Two nested filter baskets hang in a pool robot's deck. This part carries them, keeps the incoming dirty water above them, and comes out with them. Coordinates: x from the midplane, y forward, z up from the floor.

- Deck: flat, z = 222.
- Baskets: bodies 220 wide, y = -78 to 68, with a round bite of radius 58 about x = 0, y = -83. Their rims stand out 4 and are 4 thick together.
- Inner basket's catches: x = ±115.3, y = -4, 14 wide, barbs of 1.6. The barbs' upper faces are 17.5 above the rims' underside.
- Inlet flap on the deck: 204 wide, y = 75 to 106; it lifts 19.
- Pump outlet: flange of radius 46 about x = 0, y = -83.
- Lid: a rib comes down to z = 246.4 all round.
- Hatch: 242 wide, 234 ahead of y = 80, front edge at y = 112.
- Lifted with up to 40 N in the baskets; pool water.
- 30,000 a year.

Dirty water rises beside the baskets and must turn down into them, so flap and baskets need one wall round both. The support is a collar from the deck to z = 246, 0.4 mm below the lid's rib. The rib keeps it down without clamping it.

The collar is 236 mm wide, which passes the hatch, and steps in to 218 mm toward the front. At the rear it curves round the pump's outlet on a 50 mm radius, 4 mm clear of the flange.

Its floor is 2.5 mm thick, with one opening for the baskets and one for the flap. The basket rims lie on the floor. A window in each side, 15 x 4.4 mm, takes the inner basket's barb and shuts both rims in with 0.15 mm to spare.

PP suits chlorinated water and gives a little when the catches snap. The wall is a little over 2 mm, and two slides core the windows.

CAD program (build123d, mm):

```python
"""Filter support."""

import math
from build123d import *

CUT = Mode.SUBTRACT
SIDES = (-1, 1)  # left, right
FAR = 230  # beyond every outer face
PUMP_Y = -83
DECK_Z = 222
FLAP = (204, 31)
FLAP_PEG_Y = 101
FLAP_EDGE = 5
RIM_SEAT = DECK_Z + 2.5
BASKET_SIDE = [(12, 32), (52, 32), (68, 224), (-78, 224), (-64, 165)]
BASKET_HALF, NOTCH_R = (88, 110), 58  # at the bottom and at the rim
COLLAR_Z = 246
SUPPORT_FRONT = 109
CATCH_X = 115.3
CATCH_Y = -4
CATCH_Z = 242
CATCH_W = 14


def shape(points, plane=Plane.XY):
    """A closed sketch on a plane."""
    flat = [Vector(*p[:2]) for p in points]
    stops = []
    for k, p in enumerate(points):
        here, how = flat[k], p[2] if len(p) > 2 else 0
        if how == "arc" or not how:
            stops.append((here, how))
            continue
        back, on = (flat[k - 1] - here).normalized(), (flat[(k + 1) % len(flat)] - here).normalized()
        half = math.acos(back.dot(on)) / 2
        stops += [(here + back * (how / math.tan(half)), 0), (here + (back + on).normalized() * (how / math.sin(half) - how), "arc"), (here + on * (how / math.tan(half)), 0)]
    edges = []
    for k, (here, how) in enumerate(stops):
        (ahead, next_how), behind = stops[(k + 1) % len(stops)], stops[k - 1][0]
        if how:
            edges.append(Edge.make_three_point_arc(behind, here, ahead))
        elif not next_how:
            edges.append(Edge.make_line(here, ahead))
    face = Face(Wire(edges))
    return (face if face.normal_at().Z > 0 else -face).moved(plane.location)


def both(half):
    """A symmetric outline from its right half."""
    return [*half, *((-p[0], *p[1:]) for p in reversed(half) if p[0])]


def oblong(wide, high, corner=0, at=(0, 0)):
    return [(at[0] + a * wide / 2, at[1] + b * high / 2, corner) for a, b in ((1, -1), (1, 1), (-1, 1), (-1, -1))]


def level(z):
    return Plane.XY.offset(z)


def lengthwise(x):
    """The plane at x, drawn in y and z."""
    return Plane.YZ.offset(x)


def collar_plan(by):
    """The filter support's collar, which the lid's rib meets."""
    x, back = BASKET_HALF[1] + 8 + by, BASKET_SIDE[3][0] - 8 - by
    r = NOTCH_R - 8 - by
    foot = math.sqrt(r * r - (back - PUMP_Y) ** 2)
    front = SUPPORT_FRONT + by
    return [(foot + 2, back), (x, back, 8 + by), (x, 72 + by / 2), (x - 9, 82 + by / 2), (x - 9, front, 5 + by), (9 - x, front, 5 + by), (9 - x, 82 + by / 2), (-x, 72 + by / 2), (-x, back, 8 + by), (-foot - 2, back), (-r, PUMP_Y), (0, PUMP_Y + r, "arc"), (r, PUMP_Y)]


def rim_plan(by):
    """The outer basket's outline at its rim, or by outside it."""
    x, back, front, r = BASKET_HALF[1] + by, BASKET_SIDE[3][0] - by, BASKET_SIDE[2][0] + by, NOTCH_R - by
    return [(math.sqrt(r * r - (back - PUMP_Y) ** 2), back), *both([(x, back, 1 + by), (x, front, 1 + by)]), (-math.sqrt(r * r - (back - PUMP_Y) ** 2), back), (0, PUMP_Y + r, "arc")]


def flap_room():
    return oblong(FLAP[0] + 9.2, FLAP[1] + 1.4, 3, (0, FLAP_PEG_Y + FLAP_EDGE - FLAP[1] / 2))


def catch_window(side):
    return Solid.extrude(shape(oblong(CATCH_W + 1, 4.4, at=(CATCH_Y, CATCH_Z - 2.05)), lengthwise(side * CATCH_X)), (side * FAR, 0, 0))


with BuildPart() as support:
    loft([shape(collar_plan(by), level(z)) for z, by in ((DECK_Z, 0.3), (COLLAR_Z, 0))], ruled=True)
    loft([shape(collar_plan(by), level(z)) for z, by in ((RIM_SEAT, -2.4), (COLLAR_Z, -2.1))], ruled=True, mode=CUT)
    extrude([shape(rim_plan(0.6), level(DECK_Z)), shape(flap_room(), level(DECK_Z))], RIM_SEAT - DECK_Z, mode=CUT)
    add([catch_window(s) for s in SIDES], mode=CUT)

result = support.part
```
